Roll control on a 1 m glider: this is the moving flap in the left wing's trailing edge. Zero is on the hinge line at the control horn, with x outboard, y aft and z up.

The wing's opening runs from x -49 to 136, and its front edge lies at y -0.8, leaning forward 8 degrees. The wing is 8 mm thick here, and its trailing edge at y 24 is 3.1 mm thick. The flap should continue that shape.

It hinges at the underside on a film 177 mm long and 12 mm wide, half of it glued to the flap. The edge must move 13 mm up and 10 mm down. A horn with a base of 9 x 8 mm sits below, centred at y 11, and an 8 mm square backplate above. They clamp 3.1 mm of material between them, through which a tongue of 2.8 x 5.4 mm passes. Air load is 1 N. We make 30,000 aircraft a year.

It should match the wing in weight and surface, so it is bead foam too, steam-moulded flat with the parting through the trailing edge. The 3.1 mm edge is about as thin as beads fill well.

With the hinge at the bottom, upward travel closes the gap at the top. The edge rises by asin(13 / 24) = 33 degrees. The front face therefore leans back 34 degrees, and the wing's own 8 degrees are left as clearance. Downward travel only opens the gap. The flap is 183 mm long, with 1 mm free at each end.

The film lies in a rebate 0.3 mm deep, so it does not stand proud.

At the horn the foam is recessed from both faces, down to the 3.1 mm that horn and backplate clamp. Both seats are 9.3 x 8.3 mm, and the slot between them is 3 x 5.6 mm. They also keep the horn from turning, so the glue is not alone in holding it square to its rod.

CAD program (build123d, mm):

```python
"""Left aileron."""

import math
from bisect import bisect
from functools import cache
from itertools import accumulate
from build123d import *

SADDLE = [
    (175, 29, 20, 100, 52, 2.1, 2.3), (200, 28.7, 20, 102.5, 52, 2.1, 2.3), (228, 28, 20, 105.5, 52, 2.2, 2.3), (260, 26.5, 20, 111.5, 52, 2.5, 2.3),
    (291, 24.8, 20, 124.5, 51.5, 2.7, 2.3), (324, 22.8, 20, 139, 50, 3.2, 2.3), (344, 21.4, 20, 144.5, 48, 3.8, 2.3),
    (355, 19.8, 20, 145.5, 46, 4, 2.3), (364, 16.5, 20, 144, 45, 4, 2.3), (369, 11.5, 20, 141, 44, 4, 2.3), (371.5, 5, 20, 136, 44, 4, 2.3)]
CREASE = 2  # degrees that the sides lean in from the widest line, where the moulds part
WING = [(0, 228, 358, 75, 16), (160, 233, 353, 85, 14.5), (340, 238, 347, 96.5, 13), (400, 240, 346, 100.5, 12), (425, 243, 345, 103.5, 11),
        (450, 249, 344, 110, 9.5), (470, 258, 340, 119.5, 7.5), (486, 271, 331, 129.5, 5.5), (496, 284, 318, 136, 4), (500, 294, 308, 138.5, 3.2)]
WING_ROOT = (214, 367, 30, 19)  # the root fillet's outline on the body: front, rear, rise, drop
WING_FOIL = (0.022, 2, 292)  # camber, incidence, and the y about which the chord is inclined
TAILPLANE = [(0, 647, 750, 23, 7), (33, 655, 750, 23, 6.6), (86, 670, 750, 23, 5.8), (110, 679, 749, 23, 5.4), (127, 690, 746, 23, 4.8),
             (139, 702, 740, 23, 4.2), (145, 712, 733, 23, 3.6), (147.5, 719, 727, 23, 3.2)]
TAIL_FOIL = (0, 0, 730)  # 2 degrees under the wing: with the elevator neutral it glides at about 11 m/s, a lift coefficient of 0.55
FIN = [(24, 590, 750, 0, 22), (32, 586, 749, 0, 19.5), (40, 589, 748.5, 0, 14.5), (48, 594, 748, 0, 11), (75, 611, 746, 0, 8.4), (105, 633, 743, 0, 7),
       (130, 654, 741, 0, 6), (139, 664, 740, 0, 5.2), (143.5, 677, 740, 0, 4)]
FIN_FOIL = (0, 0, 0)
EDGE = 3.1  # thickness of the trailing edges: thinner ones do not fill with beads
CHORD = [(1 - math.cos(math.pi * k / 10)) / 2 for k in range(11)]
ROUND_FOIL = [(u, 1) for u in CHORD[:0:-1]] + [(u, -1) for u in CHORD]
FOAM_DRAFT = 1.5
AILERON_X, AILERON_CHORD, AILERON_HORN_X = (159, 342), 24, 207
ELEVATOR_Y, ELEVATOR_HORN_X, ELEVATOR_TAPE = 730, -14, 125
RUDDER_HINGE, RUDDER_HORN_Z, RUDDER_TAPE = [(717, 46), (711, 143.5)], 52, (14, 80)  # (y, z) of its ends; the tape's ends from the horn
RUDDER_HORN_TURN = 15
GROOVE = {"aileron": 34, "elevator": 24, "rudder": 18}  # degrees by which the V leans away from the hinge
HINGE_GAP = 1.6
TAPE_W = 12
TAPE_SINK = 0.3
HORN_BASE = (9, 8, 1)
HORN_BACK = 11
HORN_LEAD = 9
HORN_GRIP = 3.1
TONGUE = (2.8, 5.4)


def tan(degrees):
    return math.tan(math.radians(degrees))


def between(rows, at):
    """The row at that place, on curves through the given rows that never overshoot them."""
    rates = [[(v - u) / (b[0] - a[0]) for u, v in zip(a, b)] for a, b in zip(rows, rows[1:])]
    slopes = [rates[0], *([2 * p * q / (p + q) if p * q > 0 else 0 for p, q in zip(a, b)] for a, b in zip(rates, rates[1:])), rates[-1]]
    k = min(max(bisect([r[0] for r in rows], at) - 1, 0), len(rows) - 2)
    h = rows[k + 1][0] - rows[k][0]
    t = (at - rows[k][0]) / h
    return [(1 + 2 * t) * (1 - t) ** 2 * a + t * (1 - t) ** 2 * h * p + t * t * (3 - 2 * t) * b + t * t * (t - 1) * h * q
            for a, b, p, q in zip(rows[k], rows[k + 1], slopes[k], slopes[k + 1])]


def stations(rows, count, start=None, end=None):
    """Rows at steps that close up where the outline turns fast."""
    start, end = rows[0][0] if start is None else start, rows[-1][0] if end is None else end
    fine = [between(rows, start + (end - start) * k / 300) for k in range(301)]
    run = [0, *accumulate(math.hypot(b[0] - a[0], 1.5 * max(abs(v - u) for u, v in zip(a[1:4], b[1:4]))) for a, b in zip(fine, fine[1:]))]
    spots = [(min(bisect(run, s := run[-1] * k / (count - 1)) - 1, 299), s) for k in range(count)]
    return [between(rows, fine[i][0] + (end - start) / 300 * (s - run[i]) / (run[i + 1] - run[i])) for i, s in spots]


def side_of(rows, y, z):
    """Half the body's width at that place."""
    if y > rows[-1][0]:
        return 0
    _, half, keel, crown, mid, above, below = between(rows, y)
    high, power = (crown - mid, above) if z > mid else (mid - keel, below)
    r = min(abs(z - mid) / high, 1)
    return (half - tan(CREASE) * high * r) * (1 - r ** power) ** (1 / power)


def on_foil(row, section, u, way):
    """A point of the upper (way 1) or lower (-1) face, at the fraction u of the chord."""
    (x, front, rear, z, thick), (camber, incidence, pivot) = row, section
    y = front + u * (rear - front)
    half = 5 * (thick - 0.3 * EDGE) * (0.2969 * u ** 0.5 - 0.126 * u - 0.3516 * u ** 2 + 0.2843 * u ** 3 - 0.1036 * u ** 4) + u * EDGE / 2
    bow = 42 * camber * thick * u * (1 - u) ** 1.4
    return Vector(x, y, z + bow + way * half - (y - pivot) * tan(incidence))


def underside(rows, section, x, y):
    row = between(rows, abs(x))
    return Vector(x, y, on_foil(row, section, (y - row[1]) / (row[2] - row[1]), -1).Z)


def foil(row, section):
    return [on_foil(row, section, u, way) for u, way in ROUND_FOIL]


def covering(sections):
    """The faces round a row of sections, each from the upper trailing edge round the nose to the lower; and the edges at each end."""
    usual = foil((0, 0, 100, 0, 12), FIN_FOIL)
    pace = [0, *accumulate((b - a).length ** 0.5 for a, b in zip(usual, usual[1:]))]
    skin = Shell.make_loft([Wire(Edge.make_spline(points, parameters=pace)) for points in sections]).face()
    upper, lower = (min(skin.edges(), key=lambda e: e.distance_to(sections[len(sections) // 2][k])) for k in (0, -1))
    trailing = Face.make_surface_from_curves(upper, lower.reversed())
    ends = [[min(skin.edges(), key=lambda e: e.distance_to(points[len(CHORD) - 1])), min(trailing.edges(), key=lambda e: e.distance_to((points[0] + points[-1]) / 2))]
            for points in (sections[0], sections[-1])]
    return [skin, trailing], *ends


def spanned(rows, section, root, hull, blend, count):
    """A wing from tip to tip. Inboard of x = blend it flares into the hull's side."""
    front, rear, rise, drop = root
    plain, inner = foil(between(rows, blend), section), foil(between(rows, blend / 2), section)
    nose, tail = inner[len(CHORD) - 1].Z, (inner[0].Z + inner[-1].Z) / 2
    flare = []
    for (u, way), start, p in zip(ROUND_FOIL, plain, inner):
        chord = nose + u * (tail - nose)
        swell = 2 * (u * (1 - u)) ** 0.5 if rear > rows[0][2] else 2.9 * u ** 0.5 * max(0.8 - u, 0) ** 0.9  # it fades out before a hinge
        y, z = front + u * (rear - front), chord + way * max(swell * (rise if way > 0 else drop), abs(p.Z - chord))
        corner = Vector(max(side_of(hull, p.Y, p.Z) - 0.3, 4), p.Y, p.Z)
        flare.append((start, corner, Vector(max(min(side_of(hull, y, z) - 1.8, corner.X - 1.5), 2), y, z)))
    sections = [[a * (1 - t) ** 2 + b * 2 * t * (1 - t) + c * t * t for a, b, c in flare] for t in (1, 0.85, 0.7, 0.55, 0.4, 0.2)]
    sections += [foil(row, section) for row in (between(rows, blend), between(rows, blend + 12), *stations(rows, count, blend + 28))]
    faces, buried, tip = covering(sections)
    faces.append(Face(Wire(tip)))
    middle = [Face.make_surface_from_curves(e, e.mirror(Plane.YZ)) for e in buried]
    return Solid(Shell([*faces, *(f.mirror(Plane.YZ) for f in faces), *middle])).fix()


def pocket(floor, width, length, depth, radius=2, draft=FOAM_DRAFT):
    """A drafted pocket that opens along its floor's z."""
    wider = depth * tan(draft)
    with BuildPart() as room:
        with BuildSketch():
            Rectangle(width + 2 * wider, length + 2 * wider)
        extrude(amount=depth, taper=draft)
        fillet(room.edges().group_by(Axis.Z)[1], min(radius, min(width, length) / 2 - 0.1))
    return floor.offset(depth).location * Rot(0, 180, 0) * room.part


def within(frame, shape):
    """The shape in the coordinates of that frame."""
    return frame.location.inverse() * shape


def level(line, y):
    """The height of a line of straights at y."""
    (y0, z0), (y1, z1) = next(pair for pair in zip(line, line[1:]) if y <= pair[1][0])
    return z0 + (z1 - z0) * (y - y0) / (y1 - y0)


def hinge_frame(start, end, aft, station):
    """x along the hinge, y aft along the taped face, z toward the V-groove; the origin is at the horn."""
    normal = (end - start).cross(aft).normalized()
    return Plane(start + (end - start) * station + normal * TAPE_SINK, end - start, normal)


def aileron_frame(side):
    inner, outer = (underside(WING, WING_FOIL, side * x, between(WING, x)[2] - AILERON_CHORD) for x in AILERON_X)
    aft = underside(WING, WING_FOIL, inner.X, inner.Y + TAPE_W / 2) - underside(WING, WING_FOIL, inner.X, inner.Y - TAPE_W / 2)
    station = (AILERON_HORN_X - AILERON_X[0]) / (AILERON_X[1] - AILERON_X[0])
    return hinge_frame(inner, outer, aft, station) if side > 0 else hinge_frame(outer, inner, aft, 1 - station)


def elevator_frame():
    ahead, hinge, behind = (underside(TAILPLANE, TAIL_FOIL, ELEVATOR_TAPE, ELEVATOR_Y + k * TAPE_W / 2) for k in (-1, 0, 1))
    return hinge_frame(hinge - (2 * ELEVATOR_TAPE, 0, 0), hinge, behind - ahead, 0.5 + ELEVATOR_HORN_X / ELEVATOR_TAPE / 2)


def rudder_frame():
    def left_face(z, back=0):
        y = level([(z, y) for y, z in RUDDER_HINGE], z) + back
        return Vector(-underside(FIN, FIN_FOIL, z, y).Z, y, z)
    top = RUDDER_HORN_Z + RUDDER_TAPE[1]
    return hinge_frame(left_face(RUDDER_HORN_Z), left_face(top), left_face(top, TAPE_W / 2) - left_face(top, -TAPE_W / 2), 0)


def horn_frame(frame, turn=None):
    """Where a horn bears on its surface: on the taped face, or turned by that angle on the other."""
    if turn is None:
        return Plane(frame.from_local_coords((0, HORN_BACK, 0)), -frame.x_dir, -frame.z_dir)
    blade = frame.x_dir.rotate(Axis((0, 0, 0), frame.z_dir), -turn)
    return Plane(frame.from_local_coords((HORN_LEAD * math.sin(math.radians(turn)), HORN_BACK, HORN_GRIP)), blade, frame.z_dir)


AILERON_FRAME = {side: aileron_frame(side) for side in (1, -1)}
ELEVATOR_FRAME, RUDDER_FRAME = elevator_frame(), rudder_frame()
AILERON_SPAN = (AILERON_X[0] - AILERON_HORN_X, AILERON_X[1] - AILERON_HORN_X)
AILERON_TAPE_SPAN = (AILERON_SPAN[0] + 3, AILERON_SPAN[1] - 3)
HORNS = {"left aileron": horn_frame(AILERON_FRAME[1]), "right aileron": horn_frame(AILERON_FRAME[-1]),
         "elevator": horn_frame(ELEVATOR_FRAME), "rudder": horn_frame(RUDDER_FRAME, RUDDER_HORN_TURN)}


@cache
def wing_skin():
    return spanned(WING, WING_FOIL, WING_ROOT, SADDLE, 52, 30)


def tape_rebate(tape):
    return Solid.make_box(tape[1] - tape[0] + 1, TAPE_W + 0.6, 4, Plane((tape[0] - 0.5, -TAPE_W / 2 - 0.3, -4)))


def control_surface(skin, frame, horn, span, tape, kind):
    """What lies behind the hinge, with its V-groove, the film's rebate and the seats of horn and backplate."""
    seat = Plane(frame.location.inverse() * horn.location)
    with BuildPart() as surface:
        with BuildSketch(Plane.YZ.offset(span[0])):
            Polygon((HINGE_GAP / 2, -5), (60, -5), (60, 10), (HINGE_GAP / 2 + 9.4 * tan(GROOVE[kind]), 10), (HINGE_GAP / 2, 0.6), align=None)
        extrude(amount=span[1] - span[0])
        add(within(frame, skin), mode=Mode.INTERSECT)
        add(tape_rebate(tape), mode=Mode.SUBTRACT)
        for face in (seat, Plane(seat.offset(-HORN_GRIP).origin, seat.x_dir, -seat.z_dir)):
            add(pocket(face, HORN_BASE[0] + 0.3, HORN_BASE[1] + 0.3, 4, 1), mode=Mode.SUBTRACT)
        with BuildSketch(seat):
            Rectangle(TONGUE[0] + 0.2, TONGUE[1] + 0.2)
        extrude(amount=-HORN_GRIP, mode=Mode.SUBTRACT)
    return surface.part


@cache
def make_left_aileron():
    return control_surface(wing_skin(), AILERON_FRAME[1], HORNS["left aileron"], AILERON_SPAN, AILERON_TAPE_SPAN, "aileron")


result = make_left_aileron()
```
